A small lead-screw motor drives a syringe plunger, and its screw must line up with a nut that is already fixed. Design what carries the motor on top of the syringe carrier.

Datum: the needle's axis, seen from above, y rearwards. The motor axis is at (-15, 4). The motor stands above your part, shaft down: flange 28 mm square, M2.5 threads 2.5 mm deep on a 23 mm square, pilot 22 mm across and 2 mm high. The carrier's top has M3 threads at (15.5, -1) and (15.5, 11), and 2 mm dowels at (17.5, 5) and (3.5, 13.5), standing 3 mm proud. The carrier supports the part only from x = 0 to the right, and fully only beyond x = 10.5.

The motor pushes or pulls with up to 60 N. A wall stands at x = -31 and a cover at y = -12.8; both move relative to the part. Height is scarce. 400 a year.

The motor hangs out over nothing, so this is a short cantilever that must be thin and stiff. I use 3.04 mm 304 stainless, nearly three times as stiff as aluminium of the same thickness.

At 60 N the lever to the screws is 30.5 mm. Through the two screw holes 21.6 mm of width remains, and the stress is 1830 / 33.3 = 55 N/mm², well below yield. The motor's axis moves by about 0.04 mm.

The outline, 49.5 × 28.4 mm, follows the motor and stays 2 mm off the wall and 2.6 mm off the cover.

The plate is laser-cut, with its small holes drilled. The dowels place the plate, and the 22.2 mm bore places the motor in it, so this bore is laser-cut undersize and finished in one holding with the dowels' holes. The dowel nearer the motor gets a reamed 2.03 mm hole. The other gets a slot, 2.8 × 2.05 mm, that points at the first: it stops rotation but forgives an error in their spacing.

CAD program (OpenSCAD, mm):

```openscad
// Plunger motor plate. Two dowels put the plunger motor over its nut: the nearer one in a reamed hole, the other in a slot that takes up their distance

$fn = 96;

CLEAR_3 = 3.4;
NEMA11 = 28;
NEMA11_PITCH = 23;
PILOT_D = 22;
LIFT_X = [-28, 20.5];
P_AXIS = [-15, 4];
P_PLATE_T = 3.04;
P_PLATE_PINS = [[17.5, 5], [3.5, 13.5]];
P_PIN_SLIP = 2.03;
P_PIN_SLOT = [2.8, 2.05];  // for the first pin, in line with the second
P_PLATE_SCREWS = [[15.5, -1], [15.5, 11]];

far = P_PLATE_PINS[0];
near = P_PLATE_PINS[1];

function about(middle, size) = [middle - size / 2, middle + size / 2];

function corners(at, along) =
    [for (a = about(at[0], along), b = about(at[1], along)) [a, b]];

module slab(a, b, radius) {
    offset(r = radius) offset(delta = -radius)
        translate([a[0], b[0]])
            square([a[1] - a[0], b[1] - b[0]]);
}

module holes(spots, d) {
    for (spot = spots)
        translate(spot) circle(d = d);
}

module slot(spot, length, width, angle = 0) {
    translate(spot) rotate(angle)
        hull()
            for (x = about(0, length - width))
                translate([x, 0]) circle(d = width);
}

module motor_plate_blank() {
    difference() {
        slab([P_AXIS[0] - NEMA11 / 2, LIFT_X[1]], about(P_AXIS[1], NEMA11 + 0.4), 1);
        holes([P_AXIS], PILOT_D + 0.2);
        holes(corners(P_AXIS, NEMA11_PITCH), 2.7);
        holes(P_PLATE_SCREWS, CLEAR_3);
    }
}

linear_extrude(P_PLATE_T)
    difference() {
        motor_plate_blank();
        holes([near], P_PIN_SLIP);
        slot(far, P_PIN_SLOT[0], P_PIN_SLOT[1], atan2(near[1] - far[1], near[0] - far[0]));
    }
```
